We need the cross-piece that joins the two legs of a standing display figure and carries its turning upper body. Take the turning axis as origin, x to the figure's right, y forward.

- Leg tubes, 19 mm, end under it at x = ±100.
- A 16 mm bearing tube passes through at the origin.
- A gearbox hangs below. Its 12.4 mm boss comes up through at x = -64.3; its 2.9 mm screws are at x = -84.4 and -22.2, y = ±21.8.
- A cover on top takes M3 screws at (-101, ±20).
- Two 9 mm sockets stand on top at x = ±136, and a sensor bracket, 30 wide, at x = 32 from y = 8 forward.
- A tab on the turning body, 8 wide and 2.66 thick, hangs into the part at radius 22 behind the axis. It must move freely to 35 degrees each way, then stop.

Worst load: 475 N between gearbox shaft and bearing, 16 mm above the top face and 29 degrees off x. The costume leaves 305 mm of width. Indoor use, 8,000 a year.

Everything here meets a level top or underside, so a flat plate does the job. At 8,000 a year it is blanked and pierced in one stroke from 2.66 mm DC01, which fixes all the hole positions together.

The plate is 290 x 60 mm with 12 mm corners. That leaves 4.5 mm outside the end sockets and fits the costume.

The lengthwise part of the load, 414 N at 17.3 mm above mid-plate, bends it with 7.2 N m. At the weakest section, through the bearing hole and the slot, 38.7 mm of width remains. That gives about 157 MPa, or 180 with the twist from the crosswise part, without counting the bearing tube. It is under the 200 MPa or so at which this sheet usually yields.

The bearing hole is 16.2 mm and the boss hole 12.7, both close enough to locate their parts. Screw holes are 3.4. The tab runs in a curved slot 5.06 mm wide, whose centre line ends 40 degrees to each side of the middle. The tab's outer corners then meet the slot's round ends at 35 degrees. A centre line long enough for 35 degrees plus half the tab's width would end at 46; the round ends come on top of that, and the tab would stop only at about 41 degrees, 6 too late. A 6 mm hole over each leg tube lets it drain.

CAD program (CadQuery, mm):

```python
"""Hip bar."""

import math
import cadquery as cq

HIP_X = 100
THICK = 2.66
DRAIN = 6
BAR_L, BAR_W, BAR_R = 290, 60, 12
PIVOT_TUBE_D = 16
CRANK_R, LINK_L, ROCKER_R = 15, 56, 35  # 25 degrees each way
STOP_R, STOP_W, STOP_ANGLE = 22, 8, 35  # the linkage sets the travel; a tab in a slot keeps the leads from winding up while the link is off
GUARD_SCREW = (-101, 20)
CASE_X = 11
EAR_R = 38
MOUNT_ANGLES = (35, 145, 215, 325)
SCREW_HOLE = 3.4
SHAFT_BOSS = 12.4
CRANK_X = -math.sqrt(LINK_L ** 2 + ROCKER_R ** 2 - CRANK_R ** 2)


def polar(radius, angle, about=(0, 0)):
    return about[0] + radius * math.cos(math.radians(angle)), about[1] + radius * math.sin(math.radians(angle))


def ears(angles):
    return [polar(EAR_R, angle, (CASE_X, 0)) for angle in angles]


def bar_holes():
    """Centre and diameter."""
    screws = [(CRANK_X + x, y) for x, y in ears(MOUNT_ANGLES)] + [(GUARD_SCREW[0], way * GUARD_SCREW[1]) for way in (1, -1)]
    return [((0, 0), PIVOT_TUBE_D + 0.2), ((CRANK_X, 0), SHAFT_BOSS + 0.3), ((HIP_X, 0), DRAIN), ((-HIP_X, 0), DRAIN), *((p, SCREW_HOLE) for p in screws)]


STOP_SLOT_W = THICK + 2.4
TAB_CORNER = (STOP_W / 2, STOP_R + THICK / 2)  # the tab's outer corner is the first to meet the slot's round end
CORNER_R = math.hypot(*TAB_CORNER)
STOP_SLOT_HALF = STOP_ANGLE + math.degrees(math.atan2(*TAB_CORNER) - math.acos((STOP_R ** 2 + CORNER_R ** 2 - STOP_SLOT_W ** 2 / 4) / (2 * STOP_R * CORNER_R)))

bar = cq.Workplane("XY").rect(BAR_L, BAR_W).extrude(THICK).edges("|Z").fillet(BAR_R)
for at, d in bar_holes():
    bar = bar.cut(cq.Workplane("XY").center(*at).circle(d / 2).extrude(THICK))

start, end = -90 - STOP_SLOT_HALF, -90 + STOP_SLOT_HALF
inner, outer = STOP_R - STOP_SLOT_W / 2, STOP_R + STOP_SLOT_W / 2
stop_slot = (
    cq.Workplane("XY")
    .moveTo(*polar(outer, start))
    .threePointArc(polar(outer, -90), polar(outer, end))
    .threePointArc(polar(STOP_SLOT_W / 2, end + 90, polar(STOP_R, end)), polar(inner, end))
    .threePointArc(polar(inner, -90), polar(inner, start))
    .threePointArc(polar(STOP_SLOT_W / 2, start - 90, polar(STOP_R, start)), polar(outer, start))
    .close()
    .extrude(THICK)
)

result = bar.cut(stop_slot)
```
